The middle hinge of each drone control surface has to hold the surface in place lengthwise, to within 0.3 mm either way. A fixed arm 6.35 mm thick carries a plain polymer bush, 4 mm bore and 6 mm long. A plywood rib 3 mm thick, with a reamed 4 mm hole, stands on each side of the arm and belongs to the moving surface; the ribs are glued in wherever this part sets them. An M3 screw and nut, tightened to 0.5 N m, hold the joint together. We need the journal that the bush turns on. It carries about 130 N across the hinge, swings 25° each way and lives outdoors. There are four on each aircraft, 240 a year.

If the screw clamped the plywood, the joint would loosen as the wood crept, or pinch the arm. So the journal runs through both ribs and takes the clamping itself.

Its length is 6.35 + 2 × 0.25 + 2 × 3 = 12.85 mm, which leaves 0.25 mm of play on each side of the arm. Outside it is 3.96 mm, to turn in the 4 mm bush, and the 3.1 mm bore passes the screw.

That leaves a 0.43 mm wall. At 0.5 N m the screw pulls about 830 N, which is 175 MPa on 4.8 mm² of metal. Stainless 303 stands that, turns cleanly and doesn't rust against the bush. The 130 N presses on the bush at about 5.5 MPa.

CAD program (build123d, mm):

```python
"""Locating sleeve. The journal on which the arm's bush turns. It runs through both ribs, so that screw and nut clamp steel and not plywood"""

import math
from build123d import *

RIB_T = 3
HINGE_PLAY = {"Locating sleeve": 0.25, "Floating sleeve": 1.5}
HINGE_T = 6.35
HINGE_BUSH = (4, 5.5, 6)


def sin(angle):
    return math.sin(math.radians(angle))


def tan(angle):
    return math.tan(math.radians(angle))


def upward(wire):
    face = Face(wire)
    return face if face.normal_at().Z > 0 else -face


def outline(*corners):
    """A face in XY with straight sides; a corner is (x, y) or (x, y, radius)."""
    edges, ends = [], []
    for before, here, after in zip(corners[-1:] + corners[:-1], corners, corners[1:] + corners[:1]):
        at, radius = Vector(*here[:2]), here[2] if len(here) > 2 else 0
        a, b = (Vector(*before[:2]) - at).normalized(), (Vector(*after[:2]) - at).normalized()
        half = a.get_angle(b) / 2
        ends.append((at + a * (radius / tan(half)), at + (a + b).normalized() * (radius / sin(half) - radius), at + b * (radius / tan(half))) if radius and half < 89.9 else (at, at, at))
    for (start, middle, end), following in zip(ends, ends[1:] + ends[:1]):
        if (end - start).length > 1e-6:
            edges.append(Edge.make_three_point_arc(start, middle, end))
        if (following[0] - end).length > 1e-6:
            edges.append(Edge.make_line(end, following[0]))
    return upward(Wire(edges))


def turned(*profile):
    """A round piece about Z from its (radius, z) corners."""
    with BuildPart() as piece:
        with BuildSketch(Plane.XZ):
            add(outline(*profile))
        revolve(axis=Axis.Z)
    return piece.part


def hinge_reach(name):
    """From a hinge's middle to the outer face of each of its ribs."""
    return HINGE_T / 2 + HINGE_PLAY[name] + RIB_T


def hinge_sleeve_profile(name):
    radius, end = HINGE_BUSH[0] / 2 - 0.02, hinge_reach(name)
    return [(1.55, -end), (radius, -end), (radius, end), (1.55, end)]


name = "Locating sleeve"

result = turned(*hinge_sleeve_profile(name))
```
